- Closes the back of a hollow side column on an electronics assembly machine, below the seam of its covers.
- Datum: the lower outer corner seen from behind. The column's back is 209 mm wide over the outer faces of its two walls and 568 mm high, up to a 3 mm seam.
- A side skin and an inner wall, both painted steel sheet, end square against the panel's inner face along its two long edges. They are joined to it for good.
- Carries one mains cable gland and two line-signal sockets, all with M22 x 1.5 necks and nuts 5 mm thick. Flanges are up to 30 mm across. A hand needs 55 mm between the sockets' centres.
- Load: 100 N when a plug is pushed home.
- Indoors; it is seen from the aisle.
- 150 a year.

A flat panel is enough here, because the skin and the inner wall already stiffen both long edges. I use 2 mm DC01, laser cut to 209 x 568 mm, welded into the cover and powder coated with it. With no flanges of its own, it simply covers the ends of its neighbours, and the corner welds can be dressed flush.

Between its supported edges, a 100 N push bends 2 mm sheet by about 0.5 mm. At 1 mm it would be eight times as much, and a plug would feel loose.

The three holes are 22.4 mm, which leaves 0.2 mm all round the M22 necks. The sockets sit side by side, 60 mm apart. The gland is 100 mm lower, midway between them, so the mains lead hangs clear of the signal plugs.

CAD program (OpenSCAD, mm):

```openscad
// Rear foot. The datum, its lower outer corner, is at x = 445, y = 710, z = 95; +Y points out of the back, Z up.

$fn = 96;

HALF_W = 445;
BODY_Y = 710;
COLUMN_X = 236;
SKIRT_Z = 95;
LOWER_Z = 663;
SHEET = 2;
CONSOLE_X = 340;
GLAND_AT = [CONSOLE_X, BODY_Y, 250];
LINE_SOCKETS = [for (x = row(CONSOLE_X, 60)) [x, BODY_Y, 350]];  // SMEMA, to the machines before and after

eps = 0.01;

function row(middle, pitch, count = 2) =
    [for (k = [0 : count - 1]) middle + (k - (count - 1) / 2) * pitch];

// Holes from the back face towards the front
module bores(d, points, depth) {
    for (p = points)
        translate(p + [0, eps, 0])
            rotate([90, 0, 0])
                cylinder(d = d, h = depth + 2 * eps);
}

difference() {
    translate([COLUMN_X, BODY_Y - SHEET, SKIRT_Z])
        cube([HALF_W - COLUMN_X, SHEET, LOWER_Z - SKIRT_Z]);
    bores(22.4, concat([GLAND_AT], LINE_SOCKETS), SHEET);
}
```
